When a robot's upper arm overruns its range, a dog on it strikes a stop on the shoulder. Each robot has two, one struck from +y and one from −y, so 600 a year are needed. x runs outward from the arm's axis; z = 0 is the machined seat.

- The seat has M12 threads at x = 186 and 222, y = 0, in a 29 mm wall. A shoulder 8 mm high stands 21 mm from the centre line, on the side away from the blow, solid from x = 169 to 211.
- A buffer pack, 64 by 30 mm, lies on the struck side at 21 mm from the centre line, from x = 172 to 236 and z = 7 to 37. Two M5 screws hold it at x = 211 and 227, z = 22, and reach 6 mm into the stop.
- The dog presses with 55 kN at z = 27.
- The reducer ends at x = 163.5; the arm sweeps past at z = 45.

Fifty-five kilonewtons shouldn't hang on screws in shear, so the block's back lies against the shoulder. Between the block's rounded corner and the shoulder's end 37 mm bear: 55,000/(37 × 8) = 186 MPa, which C45 stands.

The blow comes 23 mm above the shoulder's middle and tries to tip the block. Over the 21 mm from screws to edge that asks 55 × 23/21 = 60 kN, and two tightened M12 of class 12.9 give at least twice that. Their heads are sunk 13 mm, out of the way of the arm.

The block is 66 by 42 by 37 mm. Between its rounded corners 60 mm are flat, which back all of the buffer but the last 2 mm at each end. I tap the M5 holes on both sides, 8 mm deep, so one block serves either end of the range. It is milled from sawn bar in two set-ups, then tumbled and painted.

The model, in build123d:

```python
"""Shoulder stop."""

import math
from typing import NamedTuple
from build123d import *

SCREWS = {
    3: (0.5, 3.4, 6.5, 5.5, 2.5), 4: (0.7, 4.5, 8, 7, 3), 5: (0.8, 5.5, 10, 8.5, 4), 6: (1, 6.6, 11, 10, 5),
    8: (1.25, 9, 14, 13, 6), 10: (1.5, 11, 17.5, 16, 8), 12: (1.75, 13.5, 20, 18, 10), 16: (2, 17.5, 26, 24, 14),
}
DRILL_POINT, TWIST_POINT = 140, 118
REAM_STOCK, REAM_RUN = 0.2, 0.6


class Bore(NamedTuple):
    """A round seat about the z of `at`, from its mouth at `top` down to `floor`, with a lead-in chamfer."""
    at: Plane
    d: float
    top: float
    floor: float
    lead: float = 1


class Flat(NamedTuple):
    """A face on `at`: within `corners`, all that stands up to `stock` above it is milled away."""
    at: Plane
    corners: list
    stock: float


class Groove(NamedTuple):
    """A groove in the face `at` for an O-ring of this bore."""
    at: Plane
    bore: float


class Holes(NamedTuple):
    """Holes at `spots` of `at`, along its -z. kind: drill, tap, ream, sink for a flat floor, or way for a long twist drill.
    fine: the pitch of a thread that isn't coarse."""
    at: Plane
    spots: list
    d: float
    depth: float
    kind: str = "drill"
    through: bool = False
    fine: float = 0

    def on(self, frame):
        return self._replace(at=Plane(Location(frame) * self.at.location))

    @property
    def pitch(self):
        return self.fine or SCREWS.get(self.d, (0,))[0]

    @property
    def pilot(self):
        """The drill that goes first: its diameter and depth."""
        less, deeper = {"tap": (self.pitch, 3 * self.pitch), "ream": (REAM_STOCK, REAM_RUN)}.get(self.kind, (0, 0))
        return round(self.d - less + 0.001, 1) if less else self.d, self.depth + (0 if self.through else deeper)


class Bolts(NamedTuple):
    """Screws at `spots` of the joint face `at`. Their heads bear `grip` above it, in counterbores `sunk` deep.
    wall: the thickness of the tapped piece, where the thread runs right through it."""
    at: Plane
    spots: list
    size: int
    length: float
    grip: float
    sunk: float = 0
    wall: float = 0

    def on(self, frame):
        return self._replace(at=Plane(Location(frame) * self.at.location))

    @property
    def tapped(self):
        depth = self.wall or math.ceil(self.length - self.grip + 1.5 * SCREWS[self.size][0])
        return Holes(self.at, self.spots, self.size, depth, "tap", bool(self.wall))

    @property
    def cleared(self):
        return Holes(self.at.offset(self.grip + self.sunk), self.spots, SCREWS[self.size][1], self.grip + self.sunk, through=True)

    @property
    def sinks(self):
        return Holes(self.at.offset(self.grip + self.sunk), self.spots, SCREWS[self.size][2], self.sunk, "sink")

    @property
    def places(self):
        return [self.at.location * Pos(x, y, self.grip) for x, y in self.spots]


def frame(x0, x1, y0, y1, radius=0):
    return [(x0, y0, radius), (x1, y0, radius), (x1, y1, radius), (x0, y1, radius)]


def up(z, x=0, y=0):
    return Plane((x, y, z), (1, 0, 0), (0, 0, 1))


def flipped(plane):
    return Plane(plane.origin, plane.x_dir, -plane.z_dir)


WALL_BACK = 42
STOPS = ((-5, 1), (247, -1))
STOP_SEAT = 71
CORD_CHAMFER = 2.7
CORD_SUNK = 1.5
BUFFER, STRIKE_T = (30, 64, 6), 3
WASHER = (5.3, 10, 1)
BUFFER_SLEEVE = (5.3, 7, BUFFER[2] + STRIKE_T)  # screws through rubber clamp on these steel sleeves, and the strike plate slides on them
BUFFER_BOLTS = Bolts(up(0), [(0, -7), (0, -23)], 5, 16, BUFFER_SLEEVE[2] + WASHER[2])  # at one end, clear of where the dog strikes
STOP_SIDE, STOP_BLOCK_H = 21, 37
STOP_BLOCK = frame(171, 237, -STOP_SIDE, STOP_SIDE, 3)
STOP_BOLTS = Bolts(up(0), [(186, 0), (222, 0)], 12, 45, 24, 13, wall=STOP_SEAT - WALL_BACK)
STOP_BUFFERS = [Plane((204, STOP_SIDE * side, STOP_BLOCK_H - BUFFER[0] / 2), (0, 0, -side), (0, side, 0)) for _, side in STOPS]  # tapped on both sides, so one block serves both ends


def segments(corners):
    """A closed outline through (x, y) or (x, y, radius), as lines (a, b) and arcs (a, middle, b)."""
    points, bends = [Vector(c[0], c[1]) for c in corners], []
    for k, p in enumerate(points):
        radius = corners[k][2] if len(corners[k]) > 2 else 0
        if not radius:
            bends.append((p,))
            continue
        a, b = (points[k - 1] - p).normalized(), (points[(k + 1) % len(points)] - p).normalized()
        half = math.acos(max(-1, min(1, a.dot(b)))) / 2
        leg = radius / math.tan(half)
        bends.append((p + a * leg, p + (a + b).normalized() * (radius / math.sin(half) - radius), p + b * leg))
    out = []
    for bend, following in zip(bends, bends[1:] + bends[:1]):
        out += [bend] * (len(bend) > 1) + [(bend[-1], following[0])] * ((bend[-1] - following[0]).length > 1e-6)
    return out


def outline(corners, at=Plane.XY):
    edges = [(Edge.make_line if len(s) == 2 else Edge.make_three_point_arc)(*s) for s in segments(corners)]
    return at * Face(Wire(edges))


def prism(corners, z0, z1, at=Plane.XY, draft=0, mode=Mode.ADD):
    """An outline extruded from z0 to z1; with draft it narrows toward z1."""
    base = at.offset(z0) if z1 > z0 else flipped(at.offset(z0))
    corners = corners if z1 > z0 else [(x, -y, *rest) for x, y, *rest in corners]
    if sum(a[0] * b[1] - b[0] * a[1] for a, b in zip(corners, corners[1:] + corners[:1])) < 0:
        corners = corners[::-1]
    return extrude(outline(corners, base), abs(z1 - z0), base.z_dir, taper=draft, mode=mode)


def turned(profile, at=Plane.XY, mode=Mode.ADD):
    """A profile of (radius, z) or (radius, z, corner radius), revolved about the z of `at`."""
    return revolve(outline(profile, Plane(at.origin, at.x_dir, -at.y_dir)), Axis(at.origin, at.z_dir), mode=mode)


def ring(inner, outer, z0, z1, at=Plane.XY, mode=Mode.ADD):
    return turned(frame(inner / 2, outer / 2, z0, z1), at, mode)


def cutters(f):
    """The solids that a machined feature takes away."""
    if isinstance(f, Bolts):
        return cutters(f.cleared) + (cutters(f.sinks) if f.sunk else [])
    if isinstance(f, Flat):
        return [prism(f.corners, 0, f.stock, f.at, mode=Mode.PRIVATE)]
    if isinstance(f, Groove):
        return [ring(f.bore, f.bore + 2 * CORD_CHAMFER, -CORD_SUNK, 0, f.at, Mode.PRIVATE)]
    if isinstance(f, Bore):
        r = f.d / 2
        mouth = [(r, f.top - f.lead), (r + f.lead, f.top)] if f.lead else [(r, f.top)]
        return [turned([(0, f.floor), (r, f.floor), *mouth, (0, f.top)], f.at, Mode.PRIVATE)]
    d, depth = f.pilot
    floor = [(0, -f.depth)]
    if not f.through and f.kind != "sink":
        floor = [(d / 2, -f.depth), (d / 2, -depth)] * (d < f.d) + [(0, -depth - d / 2 / math.tan(math.radians((TWIST_POINT if f.kind == "way" else DRILL_POINT) / 2)))]
    tool = turned([(0, 0), (f.d / 2, 0), (f.d / 2, -f.depth), *floor], mode=Mode.PRIVATE)
    return [f.at.location * Pos(x, y) * tool for x, y in f.spots]


def cut(*features):
    """Takes machined features off the part that is being built."""
    add([tool for feature in features for tool in cutters(feature)], mode=Mode.SUBTRACT)


with BuildPart() as part:
    prism(STOP_BLOCK, 0, STOP_BLOCK_H)
    cut(STOP_BOLTS, *[BUFFER_BOLTS.on(at).tapped for at in STOP_BUFFERS])

result = part.part
```
